A robot joint's motor sits in a cup, 112 outside and 93.92 inside, whose rim has three M4 threads on a 103 circle. This part closes the cup. It guides the shaft's rear bearing, 40 × 52 × 7, which starts 3 mm below the rim and must slide under a 60 N wave spring that needs 0.6 mm. On its far side it carries a brake, 90 across, by three M3 on an 82 circle, which slips at 3.5 N m, and three M4 pillars for the encoders, also on the 103 circle. The motor's leads, in a 7.5 mm sleeve, must come through 42.5 mm from the axis, midway between two of the brake's screws, where the brake is notched for them. The rotor runs 0.5 mm from the stator. Eighty a year are needed.

Centring comes first, because the air gap is 0.5 mm. A spigot 3 mm long fits the cup with 0.05 mm of play and the bearing's bore has 0.025, so the shaft can sit at most 0.04 mm off.

Above the rim the ring is 10 mm thick and 112 across, like the cup. The bearing's pocket is 7.6 deep, which is the bearing plus the spring's room. A lip with a 48 mm bore backs the spring and lets the shaft through.

Three clearance holes take the screws into the cup. Three M4 threads for the pillars stand midway between them on the same circle, so both have full metal round them. The brake's M3 threads are blind and keep chips out of the motor.

It is turned from 6061 so that bore and spigot share one axis, then drilled and tapped. The leads' hole is milled with light cuts instead: it leaves only 0.7 mm of the spigot's wall, and a drill could bulge that by more than the 0.025 mm of play on each side.

CAD program (CadQuery, mm):

```python
"""Brake ring 32. Closes the carrier, which is the motor's cup, and carries brake and pillars. The rear bearing slides in it, and a wave spring gives its preload.

Heights run from the joint's output face: the cup's rim lies on z = 118, and the brake sits on z = 128."""

import math
import cadquery as cq

LEAD = 0.5
RECESS = 3
SLIP = 0.05
SHRINK = 0.08
PRELOAD_GAP = 0.6  # room for the wave spring behind the rotor's rear bearing
LEAD_HOLE = 7.5
CLEAR = {2.5: 2.9, 3: 3.4, 4: 4.5, 5: 5.5, 6: 6.6, 8: 9, 10: 11}
PITCH = {2.5: 0.45, 3: 0.5, 4: 0.7, 5: 0.8, 6: 1, 8: 1.25, 10: 1.5, 12: 1.75}

carrier_z = 56  # where the reducer meets the carrier
carrier_t = 14
cup_d = 112
stator = (94, 61, 26)  # outside, bore, stack
bearing = ("6808", 40, 52, 7)  # rotor bearings: name, bore, outside, width
ring_t = 10  # brake ring
ring_m = 4  # thread of its screws
brake_d = 90  # friction brake
lead_r = 42.5  # where the motor's lead leaves

shoulder_z = carrier_z + carrier_t
stack_z = shoulder_z + 9
cup_z = stack_z + stator[2] + 13
ring_z = cup_z + ring_t
wall_r = (cup_d + stator[0]) / 4

STACK_ANGLES = (60, 180, 300)
RING_ANGLES = (0, 120, 240)
BRAKE_SCREWS = (30, 150, 270)
MOTOR_LEAD = 90  # where the lead rises


def circle(r, angles):
    return [(r * math.cos(math.radians(a)), r * math.sin(math.radians(a))) for a in angles]


def tapped_depth(m, bite):
    """Depth of a blind tapped hole that takes a screw so far."""
    return math.ceil(2 * (bite + 3.1 * PITCH[m])) / 2


bearing_d, width = bearing[2] + SLIP / 2, bearing[3] + PRELOAD_GAP
pilot, z, top = stator[0] - SHRINK - SLIP, cup_z - RECESS, ring_z

# Flange on the cup's rim, and the pilot that enters the cup
ring = (
    cq.Workplane("XY", origin=(0, 0, cup_z))
    .circle(cup_d / 2)
    .extrude(ring_t)
    .edges("%CIRCLE")
    .chamfer(LEAD)
    .union(cq.Workplane("XY", origin=(0, 0, z)).circle(pilot / 2).extrude(RECESS))
)

# Bearing seat, with a lip behind the wave spring
ring = (
    ring.cut(cq.Workplane("XY", origin=(0, 0, z)).circle(bearing_d / 2 - 2).extrude(top - z))
    .cut(cq.Workplane("XY", origin=(0, 0, z)).circle(bearing_d / 2).extrude(width))
    .faces("<Z")
    .edges()
    .chamfer(LEAD)
    .faces(">Z")
    .edges(cq.selectors.RadiusNthSelector(0))
    .chamfer(LEAD)
)

# Screws of ring and stack, the motor's lead, and the brake's screws
result = (
    ring.copyWorkplane(cq.Workplane("XY", origin=(0, 0, top)))
    .pushPoints(circle(wall_r, RING_ANGLES))
    .hole(CLEAR[ring_m], ring_t)
    .pushPoints(circle(wall_r, STACK_ANGLES))
    .hole(ring_m, ring_t)
    .pushPoints(circle(lead_r, [MOTOR_LEAD]))
    .hole(LEAD_HOLE, top - z)
    .pushPoints(circle(brake_d / 2 - 4, BRAKE_SCREWS))
    .hole(3, tapped_depth(3, 5))
)
```
